A transformer's core and coils stand in the tank on two steel feet. We need what lies between a foot and the core: 600 pieces a year, two in each transformer.

The foot is a bar 80 wide and 540 long, lying across the core. Measure along it from its middle. The core's lowest face, the bare edges of 0.27 mm steel strips, rests on it over ±100. The two clamp channels beside the core have their undersides at the same level, from 137 to 202 on both sides. An M12 bolt at ±176 holds each channel down to the foot.

The strips must not be bridged by metal, and the core is earthed at one other point only. Core, coils and clamps weigh about 2,100 kg, half of it on each foot. Everything lies in transformer oil at up to 100 °C for the unit's whole life.

Steel lying directly under the core would connect some 740 strips along their edges and earth the core a second time, and stray currents could flow through both. A sheet of insulation prevents this. Pressboard soaks up the oil, insulates well in it and bears the load.

The pad is as wide as the foot, 80 mm, and 404 long, so it reaches to the outer edges of both channels. Core and channels lie at one level, and a single flat sheet under all three keeps them there; a pad under the core alone would lift it off the channels' level.

Half of 2,100 kg is 10.3 kN. Even if the channels alone carried it, on 2 × 65 × 80 mm, the weight would press the pad with only 1 MPa. The bolts press harder: an M12 of class 8.8, fully tightened, pulls about 40 kN, which is 8 MPa over its channel's 65 × 80 mm. Gathered in a 50 mm circle round the bolt, it would be 22 MPa; pressboard spacers in windings are allowed 80 MPa for the moment of a short circuit. The bolts' pull lasts, so the pad won't fail but will settle a little. If it loses 2% of its 5 mm, that is 0.1 mm; the conical spring washer under each bolt's head has about half a millimetre of spring, and keeps most of the pull. The pad is 5 mm thick.

Two 14 mm holes at ±176 pass the M12 bolts. Outline and holes are die-cut in one stroke.

The model, in CadQuery:

```python
"""Foot pad."""

import cadquery as cq

SIDES = (-1, 1)
CLEAR = {5: 5.5, 8: 9, 10: 11, 12: 14, 16: 18, 20: 22}
PACKETS = [(140, 100), (130, 114), (120, 121), (110, 125), (95, 130), (80, 132), (60, 134)]  # strip width, half stack
CORE_Y = PACKETS[-1][1]
FOOT_W = 80
FOOT_PAD_T = 5
LINER_T = 3
CLAMP_W = 65
CLAMP_Y = CORE_Y + LINER_T
HANGER_Y = 176
length = FOOT_W
width = 2 * (CLAMP_Y + CLAMP_W)
thickness = FOOT_PAD_T
holes = [(0, j * HANGER_Y) for j in SIDES]

result = (
    cq.Workplane("XY")
    .rect(length, width)
    .pushPoints(holes)
    .circle(CLEAR[12] / 2)
    .extrude(thickness)
)
```
